On our robot's gripper a servo stands upside down on a floor plate. Something must press its front ear on to that plate and lock two wrist lugs at the same time. Datum: wrist axis, x toward the jaws, y across.

The servo's case is 12.2 mm wide and ends at x = 11.1; its ear runs on to 15.85, and the ear's upper face lies 2 mm below the wrist axis. The lead, about 3.4 mm wide, leaves the middle of that end face, and the piece has to slip down over case and lead. M3 screws come up at (22.5, ±8.25). The lugs, 3 mm thick, fill y = 8.2 to 11.2 on both sides; each has a notch 3.2 mm high that is open to the front and begins at x = 5.5, its lower edge 2.1 mm below the axis. Inside each lug, on the wrist axis, lies a nut 5.5 mm across its flats that must not turn while its screw is driven. A second piece holds the rear ear, and its own tips end at x = -2.85, behind the nuts. 1,000 a year.

The lugs' notches are 3.2 mm high, so a 3 mm sheet slides into them. I use laser-cut acrylic.

The plate is a fork that straddles the servo. Its opening is 12.5 mm wide and ends at x = 11.25, so the solid part ahead lies on the ear. A notch 4 mm wide runs on to 12.9 and lets the lead through as the fork is lowered. Two 3.2 mm holes ahead of the ear take the screws that press it down.

At the sides the prongs are 26 mm wide overall and fill the lugs' notches. Behind x = 5.7 they are cut away to y = 8.1, to pass inside the lugs. What remains is a slim tip on each side, 1.85 mm wide, that ends at x = 2.85. That is half the nut's width plus 0.1, so the tip lies along one flat. The rear piece's tip lies along the opposite flat, and in the 5.7 mm between them the nut, at least 6 mm across its corners, can't turn. The tips are fragile until the plate is in place.

CAD program (OpenSCAD, mm):

```openscad
// Front clamp. z = 0 is its underside, 2 below the wrist axis; x starts from that axis, y midway between the lugs.

$fn = 96;

SHEET = 3;  // black cast acrylic, gauged to 0.1 either way: all flat pieces
PLAY = 0.2;  // in slots, and between links that move on each other
LAYER = SHEET + PLAY;
M3_HOLE = 3.2;
NUT_AF = 5.5;
SERVO_L = 22.8;
SERVO_W = 12.2;
SERVO_AX = 6.1;
SERVO_MID = SERVO_AX - SERVO_L / 2;
SERVO_WINDOW = [SERVO_L + 0.3, SERVO_W + 0.3];
TURRET_HALF = 25.5;
Y_RODS = -TURRET_HALF + LAYER;
Y_ELBOW_PLATE = Y_RODS + LAYER;
Y_RIGHT_BEAM = Y_ELBOW_PLATE + LAYER;
Y_CRANK = -Y_RIGHT_BEAM - SHEET;
Y_DRIVE_ROD = Y_CRANK - LAYER;
Y_LEFT_FOREARM = Y_DRIVE_ROD - LAYER;
Y_WRIST_SPACER = Y_RODS + LAYER;
Y_RIGHT_LUG = Y_WRIST_SPACER + SHEET;
Y_LEFT_LUG = Y_LEFT_FOREARM - LAYER;
GRIP_Y = (Y_RIGHT_LUG + Y_LEFT_LUG + SHEET) / 2;
GRIP_HALF = GRIP_Y - Y_RIGHT_LUG;
GRIP_SERVO_X = 5;
GRIP_FRONT_X = 26.5;
GRIP_FRONT_HALF = 13;
GRIP_CORNER_R = 3;
GRIP_WAIST_X = 1;  // of the outline shared with the piece that holds the rear ear
LUG_NOTCH_X = 5.5;
JAW_X = 22.5;
JAW_MODULE = 1.5;
JAW_TEETH = 11;
JAW_Y = JAW_MODULE * JAW_TEETH / 2;
SIDES = [-1, 1];

// A rectangle between two corners, optionally rounded.
module span(x0, x1, y0, y1, radius = 0) {
    offset(r = radius)
        offset(delta = -radius)
            translate([x0, y0])
                square([x1 - x0, y1 - y0]);
}

// Clears an MG90S case; the origin is the output's axis.
module servo_window() {
    translate([SERVO_MID, 0])
        square(SERVO_WINDOW, center = true);
}

// Lets the lead pass when a plate is slipped over the case.
module lead_notch() {
    span(SERVO_AX - 1, SERVO_AX + 1.8, -2, 2);
}

module grip_blank() {
    difference() {
        span(GRIP_WAIST_X, GRIP_FRONT_X, -GRIP_FRONT_HALF, GRIP_FRONT_HALF, GRIP_CORNER_R);
        for (side = SIDES)
            translate([JAW_X, side * JAW_Y])
                circle(d = M3_HOLE);
        translate([GRIP_SERVO_X, 0])
            servo_window();
    }
}

// The front fork of the two that clamp the servo's ears.
module ear_clamp() {
    intersection() {
        difference() {
            grip_blank();
            for (side = [0, 1])
                mirror([0, side])
                    span(0, LUG_NOTCH_X + PLAY, GRIP_HALF - SHEET - PLAY / 2, 2 * GRIP_HALF);
        }
        span((NUT_AF + PLAY) / 2, 2 * JAW_X, -2 * GRIP_HALF, 2 * GRIP_HALF);  // the forks' tips hold the wrist's nuts
    }
}

linear_extrude(SHEET)
    difference() {
        ear_clamp();
        translate([GRIP_SERVO_X, 0])
            lead_notch();
    }
```
